Each front corner of a driverless cart shows a signal light through a window in its 2 mm hood, and this piece closes the window and holds the lamp. Measured from the sharp outer corner, the window runs 60 mm along both walls and is 20 mm high; the walls meet in a 35 mm outside radius, and an M4 screw comes through each wall 72 mm from the corner, at the window's mid-height. The lamp is a 1 W module 28 mm wide, 30 mm high and 6 mm deep, which must face the corner diagonally; the shop air carries oil mist, and 120 pieces are needed a year.

The piece must pass light, follow a rounded corner and hold a lamp at 45°. At 120 a year that suits sintering in natural PA12, which is translucent and needs no mould.

A 2 mm thick pad fills the window flush with the hood. It is 19.2 mm high, which leaves 0.4 mm above and below, and it stops 2.5 mm short of each end. Behind it a 2 mm flange, 30 mm high, overlaps the window's edges and runs 80 mm along each wall to reach the screws.

PA12 threads would wear, so each screw gets an 11 mm boss, 8 mm high, with a 5 mm hole for a melted-in M4 insert. Two ledges, each 5 mm high, carry the lamp's upper and lower edges on a diagonal face. The 20 mm between them stays open for the light.

The model, in build123d:

```python
"""Corner lens. The left front corner is the origin; the pad fills the window."""

from math import acos, sin, tan
from build123d import *

SKIN = 2
CORNER_R = 35
LENS_H = 20
LENS_REACH = 60
LENS_SCREW = 72
LAMP_SEAT = 37
CUT = Mode.SUBTRACT
PLAN, SIDE, FRONT = Plane.XY, Plane.XZ, Plane.YZ  # SIDE looks to the left, -y


def rods(plane, points, d, a, b, mode=Mode.ADD):
    """Cylinders square to the plane, from a to b along its normal."""
    with Locations(*[plane.location * Pos(u, v, (a + b) / 2) for u, v in points]):
        Cylinder(d / 2, abs(b - a), mode=mode)


def holes(plane, points, d, a, b):
    rods(plane, points, d, a, b, CUT)


def outline(points, radii=0, plane=PLAN):
    """A polygon with a radius at each corner."""
    radii = radii if isinstance(radii, list) else [radii] * len(points)
    with BuildSketch(plane) as sketch:
        with BuildLine():
            add(rounded_path([Vector(*p) for p in points], radii, True))
        make_face()
    return sketch.sketch


def rounded_path(points, radii, closed=False):
    """Lines and tangent arcs along a row of points."""
    ends, arcs, count = [], [], len(points)
    for k, (p, r) in enumerate(zip(points, radii)):
        if not r:
            ends.append((p, p))
            continue
        back, on = (points[k - 1] - p).normalized(), (points[(k + 1) % count] - p).normalized()
        half = acos(back.dot(on)) / 2
        ends.append((p + back * (r / tan(half)), p + on * (r / tan(half))))
        arcs.append(Edge.make_three_point_arc(ends[-1][0], p + (back + on).normalized() * (r / sin(half) - r), ends[-1][1]))
    runs = [(a[1], b[0]) for a, b in zip(ends, ends[1:] + ends[:closed])]
    return Wire.combine(arcs + [Edge.make_line(a, b) for a, b in runs if (b - a).length > 1e-6])[0]


def beside(points, by):
    """An open row of points moved to its left, with mitred corners."""
    ways = [(Vector(*b) - Vector(*a)).normalized() for a, b in zip(points, points[1:])]
    lefts = [Vector(-w.Y, w.X) for w in ways]
    pairs = zip(lefts[:1] + lefts, lefts + lefts[-1:])
    return [tuple(Vector(*p) + (a + b) * (by / (1 + a.dot(b))))[:2] for p, (a, b) in zip(points, pairs)]


def turns(points):
    """1 where the row turns left, -1 where it turns right."""
    return [1 if (b[0] - a[0]) * (c[1] - b[1]) > (b[1] - a[1]) * (c[0] - b[0]) else -1 for a, b, c in zip(points, points[1:], points[2:])]


def bent(points, t, radii, plane=PLAN):
    """The section of a bent sheet: the points lie on one face, the metal is on their left, and the radii are inside ones."""
    radii = radii if isinstance(radii, list) else [radii] * (len(points) - 2)
    face = [r + t * (way > 0) for r, way in zip(radii, turns(points))]
    back = [r + t * (way < 0) for r, way in zip(radii, turns(points))]
    return outline(points + beside(points, t)[::-1], [0, *face, 0, 0, *back[::-1], 0], plane)


def prism(sketch, plane, a, b, mode=Mode.ADD):
    """Extrudes a sketch that lies on the plane from a to b along its normal."""
    extrude(sketch.moved(Location(plane.z_dir * a)), b - a, dir=plane.z_dir, mode=mode)


inside, pad, ear = CORNER_R - SKIN, LENS_REACH - 2.5, LENS_SCREW + 8
with BuildPart() as part:
    prism(bent([(SKIN, ear), (SKIN, SKIN), (ear, SKIN)], 2, inside - 2), PLAN, -15, 15)
    prism(bent([(0, pad), (0, 0), (pad, 0)], SKIN, inside), PLAN, 0.4 - LENS_H / 2, LENS_H / 2 - 0.4)
    for z in (-15, 10):  # seats of the lamp
        prism(outline([(3, LAMP_SEAT), (3, 3), (LAMP_SEAT, 3)], [0, CORNER_R - 3, 0]), PLAN, z, z + 5)
    for plane, at, way in ((FRONT, (LENS_SCREW, 0), 1), (SIDE, (LENS_SCREW, 0), -1)):
        rods(plane, [at], 11, way * SKIN, way * (SKIN + 8))
        holes(plane, [at], 5, way * SKIN, way * (SKIN + 8))

result = part.part
```
